Ten times a year a 3000 V transformer tank is bolted to the deck of an underwater vehicle. This part closes the tank's lower end, carries the transformers and holds the tank down.

- Three ring transformers stand on it in a stack 192 mm high, 165 mm across and 27 kg in mass. Their flat foot is 137 mm across. One M10 × 210 bolt with a 2 mm washer passes down the middle.
- Deck: 20 mm plastic with four 9 mm holes at ±50, ±50 mm from the tank's axis, for M8 × 40 screws on 1.6 mm washers from below.
- Tube: 200 mm outside; bore 183.4 mm to 13.5 mm deep, 182 mm from 15.5 to 27 mm, then 180 mm. Four M5 screws pass its wall 9 mm from the end.
- O-ring: 176 × 3.5 mm.
- An M3 earth is needed inside, clear of the transformers' foot.
- Jolts of 2 g; oil inside at 0.5 bar over the sea, salt water outside.

Nothing may leak through the floor, so every thread here is blind. That sets the thickness. The M10 bolt reaches 16 mm past the stack and gets a 24 mm hole from above. The M8 screws reach 18 mm past the deck and get 25 mm holes from below. A solid 40 mm disc, 14 mm of flange and 26 mm of spigot, leaves at least 15 mm of metal behind each.

A sideways 2 g jolt puts 27 × 9.81 × 2 = 530 N on the stack, 96 mm up. Over the 68 mm foot radius the M10 bolt sees about 0.75 kN, which is little.

It is turned from 6061-T6 bar, which gives the seal groove and the flat seat in one setting. The O-ring sits 19.5 mm from the shoulder, in the plain bore. The four radial M5 threads lie at 9 mm, in the wider mouth. The earth screw is 83 mm off centre, outside the flat foot.

The part in CadQuery (millimetres):

```python
"""Tank base."""

import math
import cadquery as cq

SIDES = (1, -1)  # either side of the tank's axis, in x and in y
PITCH = {3: 0.5, 5: 0.8, 8: 1.25, 10: 1.5}
RING_RELIEF = 0.7  # a housing's mouth is so much wider, so that the O-ring passes the screw holes uncut
TANK_BASE_EARTH = (-83, 0)
TANK = (200, 182)
LID_T = 14
SPIGOT_L = 26
LID_SCREW_Z = 9
LID_RING_Z = 19.5
LID_CORD = 3.5
LID_GROOVE = 4.4
TANK_BOLT = 50


def polar(r, degrees):
    return r * math.cos(math.radians(degrees)), r * math.sin(math.radians(degrees))


def tapped(m, reach):
    """Depth of a blind thread for a screw that reaches so far in."""
    return math.ceil(reach + 3.5 * PITCH[m])


def groove(r, floor, z, width):
    """Profile points of an outside groove, in the direction of rising z."""
    return [(r, z - width / 2), (floor, z - width / 2), (floor, z + width / 2), (r, z + width / 2)]


TANK_BOLTS = [(s * TANK_BOLT, t * TANK_BOLT) for s in SIDES for t in SIDES]


def spigot(size):
    """Profile points of a spigot with its O-ring groove, from the shoulder to the tip."""
    r = size[1] / 2 - 0.05
    return [(r + RING_RELIEF, 0), (r + RING_RELIEF, LID_SCREW_Z + 4), (r, LID_SCREW_Z + 5),
            *groove(r, r - 0.78 * LID_CORD, LID_RING_Z, LID_GROOVE),
            (r, SPIGOT_L - 1.5), (r - 0.8, SPIGOT_L)]


def spigot_screws(size, z):
    r = size[1] / 2 - 0.05 + RING_RELIEF
    screws = cq.Workplane("XY")
    for k in range(4):
        x, y = polar(r, 45 + 90 * k)
        side = cq.Plane(origin=(x, y, z), normal=(x, y, 0))
        screws = screws.add(cq.Workplane(side).circle(5 / 2).extrude(-tapped(5, 8)))
    return screws.combine()


size = TANK
r = size[0] / 2

piece = (
    cq.Workplane("XZ")
    .polyline([(0, -LID_T), (r - 2, -LID_T), (r, 2 - LID_T), (r, 0), *spigot(size), (0, SPIGOT_L)])
    .close()
    .revolve(360, (0, 0), (0, 1))
    .cut(spigot_screws(size, LID_SCREW_Z))
)

blind = [([(0, 0)], 10, 18), ([TANK_BASE_EARTH], 3, 5)]
for points, m, reach in blind:
    top = cq.Workplane("XY", origin=(0, 0, SPIGOT_L))
    piece = piece.cut(top.pushPoints(points).circle(m / 2).extrude(-tapped(m, reach)))

outside = [(TANK_BOLTS, 8, 20)]
for points, m, reach in outside:
    bottom = cq.Workplane("XY", origin=(0, 0, -LID_T))
    piece = piece.cut(bottom.pushPoints(points).circle(m / 2).extrude(tapped(m, reach)))

result = piece
```
